A greased gearbox has an opening in its side, closed by a flat cover. The joint between them needs a seal. Datum: bottom edge of the face, on its centre line; y across, z up, in mm.

- Gearbox face: y ±21.6, z 0 to 46.
- Opening: y ±19, z 6.5 to 42, corners R6.5. The cover's spigot fills it with 0.15 play a side.
- Four M2.5 screws pass at y ±18.8, z 2.8 and 43.2.
- The cover should end up 0.4 from the face.
- Grease inside, IP66 outside, −20 to +60 °C.
- 300 pieces a year.

The land is only 2.6 mm wide at the sides, too narrow for a groove with walls, so this is a flat gasket over the whole face. Nitrile stands the grease.

Sheet of 0.5 mm, pressed to the 0.4 mm gap, is squeezed by a fifth. A soft grade suits it, since four M2.5 screws have to press the whole area.

The outline follows the face and the window follows the opening, so the spigot centres the gasket during assembly. The screw holes are 2.9 mm. They lie outside the window's round corners, with about 2 mm of rubber between hole and window at the top, so water that creeps along a screw still meets a seal. Everything is one flat cut from sheet.

The part in build123d (millimetres):

```python
"""Cover gasket, drawn flat: the brief's y runs along X here, its z along Y, and the thickness along Z."""

from build123d import *

X, Y, Z = Vector(1, 0, 0), Vector(0, 1, 0), Vector(0, 0, 1)
BOTH = (-1, 1)
CORNERS = [(a, b) for a in BOTH for b in BOTH]
QUARTER = 6.35  # 1/4-20 UNC
CLEARANCE = {2: 2.2, 2.5: 2.9, 3: 3.4, 5: 5.2, QUARTER: 6.7}
GASKET_T = 0.5
BASE_REAR = 21.6
HALF_DEPTH = BASE_REAR
PAN_H = 46
POCKET_Y = 19
POCKET_R = 6.5
PAN_CEILING = 42
MOUTH_FLOOR = 6.5
SCREW_Y = 18.8  # cover screws
COVER_SCREWS = [(a * SCREW_Y, PAN_H / 2 + b * 20.2) for a, b in CORNERS]


def frame(u0, u1, v0, v1, r=0, grow=0):
    """A rectangle with round corners, grown on all sides."""
    r = r + grow if r else 0
    return [(u0 - grow, v0 - grow, r), (u1 + grow, v0 - grow, r), (u1 + grow, v1 + grow, r), (u0 - grow, v1 + grow, r)]


PAN_SECTION = (-HALF_DEPTH, HALF_DEPTH, 0, PAN_H)
PAN_MOUTH = (-POCKET_Y, POCKET_Y, MOUTH_FLOOR, PAN_CEILING, POCKET_R)


def level(points, z):
    return [(p[0], p[1], z) for p in points]


def outline(corners, *inner):
    """A sketch of one outline, less any inner ones."""
    with BuildSketch() as sketch:
        Polygon(*[c[:2] for c in corners], align=None)
        for u, v, *r in corners:
            if any(r):
                fillet(sketch.vertices().sort_by_distance((u, v))[0], r[0])
        for hole in inner:
            add(outline(hole), mode=Mode.SUBTRACT)
    return sketch.sketch


def pad(sketch, start, end, axis="Z", mode=Mode.ADD):
    """Extrudes a sketch between two coordinates of an axis; it lies in XY, XZ or YZ."""
    plane, way = {"X": (Plane.YZ, X), "Y": (Plane.XZ, Y), "Z": (Plane.XY, Z)}[axis]
    extrude(Pos(way * min(start, end)) * (plane * sketch), abs(end - start), dir=way, mode=mode)


def turned(profile):
    """A solid of revolution about Z from (radius, z) points."""
    with BuildPart() as solid:
        revolve(Plane.XZ * outline(profile), Axis.Z)
    return solid.part


def bores(points, way, profile):
    """Cuts a round hole of (radius, depth) steps into the face at each point."""
    cutter = turned([(0, 0), *profile])
    with Locations(*[Plane(p, z_dir=way) for p in points]):
        add(cutter, mode=Mode.SUBTRACT)


def holes(points, way, d, depth, lead_in=0, point=False):
    mouth = [(d / 2 + lead_in, 0), (d / 2, lead_in)] if lead_in else [(d / 2, 0)]
    bores(points, way, [*mouth, (d / 2, depth), (0, depth + 0.3 * d * point)])


def flat_gasket(sketch, *hole_sets):
    with BuildPart() as gasket:
        pad(sketch, 0, GASKET_T)
        for points, d in hole_sets:
            holes(level(points, 0), Z, d, GASKET_T)
    return gasket.part


result = flat_gasket(outline(frame(*PAN_SECTION), frame(*PAN_MOUTH)), (COVER_SCREWS, CLEARANCE[2.5]))
```
